We need the cylinder body of a small pneumatic gripper, 5,000 a year. It is also the gripper's frame.

Measure x along the cylinder, from a point 0.5 mm behind the rear end of the two side plates; plus is rearward.
- **Plates:** 36 mm wide, inner faces 19.6 mm apart, outer faces 24.9 mm apart. M5 screws at x = −6, 19 mm apart.
- **Crosshead:** comes back to x = −12.
- **Rod:** 8 mm, in a bush 12 × 16 and a lip seal 11 × 2.6 with wiper.
- **Piston:** 20 mm, working between x = 15 and 55.
- **End cap:** 20 mm spigot, 21 mm collar, outer face at x = 66, held by a 21 mm DIN 472 circlip.
- **Robot:** four M4 screws from either flat side, 30 mm across, at x = 26 and 44.
- **Air:** two M5 fittings on one narrow side, one for each end of the stroke.
- **Switches:** two round 4 mm cylinder switches, slid in from the rear.

Pressure reaches 8 bar, which puts 251 N on the cap. Plastic crumbs are everywhere.

The switch slots run lengthwise, so I take the section as an extrusion in 6063-T6 and get them with the profile. It is then sawn, milled and bored.

The M4 rows fix the width: 37 mm leaves at least 1.2 mm outside the threads. A height of 25 mm matches the plates and leaves 2.1 mm between bore and slots, where 8 bar gives 0.8 × 10 / 2.1 = 4 MPa. The tightest wall is 0.9 mm, between slot and M4 thread.

The front is milled to a neck 11 mm long, 36 mm wide and 19.6 mm thick for the plates. The bush seat starts at x = −3, just behind the plate screws. The seal's groove lies near the neck's face, so the seal is changed from there.

Each port ends in a 1.5 mm hole into the bore. The bore opens to 21 mm over a 30° cone, which leads the cap's O-ring in. The bore is honed, hard anodised and polished for the seals.

CAD program (CadQuery, mm):

```python
"""Body."""

import math
import cadquery as cq

M4 = 4
M4_CORE = 3.3
M5 = 5
M5_CORE = 4.2
DRILL_POINT = 140  # carbide drills
LEAD = 0.3  # lead-in chamfer of holes and shaft ends
M4_SINK_D, M5_SINK_D = 4.8, 5.4  # countersunk mouths of the tapped holes
SEAL_LEAD = 30  # angle of the lead-ins that seals pass
BODY_L, BODY_W, BODY_H, BODY_R = 70, 37, 25, 0.5
NECK_L, NECK_W, NECK_H = 11, 36, 19.6
SLOT_PITCH, SLOT_D, SLOT_MOUTH, SLOT_SINK = 20, 4.2, 3.2, 2.4  # C-slots for 4 mm round cylinder switches
SIDE_LINE_PITCH, SIDE_LINE_DEPTH = 10, 0.3  # V-grooves along both narrow sides
TOP_LINE_DEPTH = 0.15  # centre line along the top
MOUNT_X, MOUNT_ALONG, MOUNT_ACROSS = 26, 18, 30  # four M4 mounting holes
MOUNT_THREAD = 10  # tapped this deep from both faces
PORT_XS = (17.5, 52.5)  # M5 air ports: the front one opens the jaws, the rear one closes them
PORT_THREAD, PORT_DRILL, THROTTLE_D = 5, 6.6, 1.5
BORE_D, BORE_X, CAP_X = 20, 15, 55  # the bore runs from BORE_X to the cap's collar; the cap's face stands at CAP_X
CAP_SEAT_D = 21  # for the cap's collar; both O-rings pass this seat and the circlip's groove without touching
CAP_FLOAT = 0.2  # between the cap and its cone, so that the circlip always enters its groove
CLIP_T, CLIP_GROOVE_D, CLIP_GROOVE_W = 1, 22, 1.1  # circlip DIN 472 21 x 1
BUSH_D = 12
BUSH_X = -3  # the bush's shoulder, as near the crosshead as the plate screws allow
SEAL_D = 11
SEAL_SEAT_L = 3
SEAL_SINK = 1.5
ROD_WAY_D = 9.5  # wide enough for a drift to reach the bush
FIX_X = -6
FIX_PITCH = 19
CAP_L, CAP_SPIGOT_L, CAP_PLAY = 11, 8, 0.08  # the spigot enters the bore and seals there


def tan(angle):
    return math.tan(math.radians(angle))


MOUNT_HOLES = [(MOUNT_X + k * MOUNT_ALONG, s * MOUNT_ACROSS / 2) for k in (0, 1) for s in (-1, 1)]
FIX_HOLES = [(FIX_X, s * FIX_PITCH / 2) for s in (-1, 1)]
SEAL_X = SEAL_SINK - NECK_L
CAP_STEP = (CAP_SEAT_D - BORE_D) / 2
CAP_CONE = CAP_STEP / tan(SEAL_LEAD)
CONE_X = CAP_X + CAP_SPIGOT_L + CAP_PLAY / 2 / tan(SEAL_LEAD) - CAP_FLOAT
CLIP_X = CAP_X + CAP_L


def body_section():
    """The extruded profile, with X across the width and Y up."""
    return (
        cq.Sketch()
        .rect(BODY_W, BODY_H)
        .vertices()
        .fillet(BODY_R)
        .reset()
        .push([(s * SLOT_PITCH / 2, BODY_H / 2 - SLOT_SINK) for s in (-1, 1)])
        .circle(SLOT_D / 2, mode="s")
        .reset()
        .push([(s * SLOT_PITCH / 2, BODY_H / 2) for s in (-1, 1)])
        .rect(SLOT_MOUTH, 2 * SLOT_SINK, mode="s")
        .reset()
        .rarray(BODY_W, SIDE_LINE_PITCH, 2, 2)
        .regularPolygon(SIDE_LINE_DEPTH, 4, mode="s")
        .reset()
        .push([(0, BODY_H / 2)])
        .regularPolygon(TOP_LINE_DEPTH, 4, mode="s")
        .reset()
    )


# half section of the cylinder, given as (diameter, x)
cylinder_outline = [
    (0, -NECK_L), (ROD_WAY_D + 2 * LEAD, -NECK_L), (ROD_WAY_D, LEAD / tan(SEAL_LEAD) - NECK_L), (ROD_WAY_D, BUSH_X), (BUSH_D, BUSH_X),
    (BUSH_D, BORE_X - LEAD), (BUSH_D + 2 * LEAD, BORE_X), (BORE_D, BORE_X), (BORE_D, CONE_X), (CAP_SEAT_D, CONE_X + CAP_CONE),
    (CAP_SEAT_D, BODY_L - CAP_CONE), (CAP_SEAT_D + 2 * CAP_STEP, BODY_L), (0, BODY_L),
]
cylinder = (
    cq.Workplane("XY")
    .polyline([(x, d / 2) for d, x in cylinder_outline])
    .close()
    .revolve(360, (0, 0, 0), (1, 0, 0))
)

# half section of a port with its countersink, thread, drill point and throttle, given as (diameter, depth)
port_outline = [
    (0, 0), (M5_SINK_D, 0), (M5, (M5_SINK_D - M5) / 2), (M5, PORT_THREAD), (M5_CORE, PORT_THREAD), (M5_CORE, PORT_DRILL),
    (THROTTLE_D, PORT_DRILL + (M5_CORE - THROTTLE_D) / 2 / tan(DRILL_POINT / 2)), (THROTTLE_D, BODY_W / 2), (0, BODY_W / 2),
]
port = (
    cq.Workplane("XY")
    .polyline([(d / 2, depth) for d, depth in port_outline])
    .close()
    .revolve(360, (0, 0, 0), (0, 1, 0))
)

neck = cq.Workplane("YZ").rect(BODY_W, BODY_H).rect(NECK_W, NECK_H).extrude(-NECK_L)
seal_seat = cq.Workplane("YZ", origin=(SEAL_X, 0, 0)).circle(SEAL_D / 2).extrude(SEAL_SEAT_L)
clip_groove = cq.Workplane("YZ", origin=(CLIP_X + CLIP_T, 0, 0)).circle(CLIP_GROOVE_D / 2).extrude(-CLIP_GROOVE_W)

body = (
    cq.Workplane("YZ", origin=(-NECK_L, 0, 0))
    .placeSketch(body_section())
    .extrude(NECK_L + BODY_L)
    .cut(neck)
    .cut(cylinder)  # rod way, bush seat, bore and cap seat
    .cut(seal_seat)
    .cut(clip_groove)
)

body = (
    body.copyWorkplane(cq.Workplane("XY", origin=(0, 0, BODY_H / 2)))
    .pushPoints(FIX_HOLES)
    .hole(M5)
)
body = (
    body.copyWorkplane(cq.Workplane("XY", origin=(0, 0, BODY_H / 2)))
    .pushPoints(MOUNT_HOLES)
    .hole(M4_CORE)
)
for side in (1, -1):
    face = cq.Plane(origin=(0, 0, side * BODY_H / 2), xDir=(1, 0, 0), normal=(0, 0, side))
    body = (
        body.copyWorkplane(cq.Workplane(face))
        .pushPoints(MOUNT_HOLES)
        .cskHole(M4, M4_SINK_D, 90, MOUNT_THREAD)
    )
for x in PORT_XS:
    body = body.cut(port.translate((x, -BODY_W / 2, 0)))

result = body
```
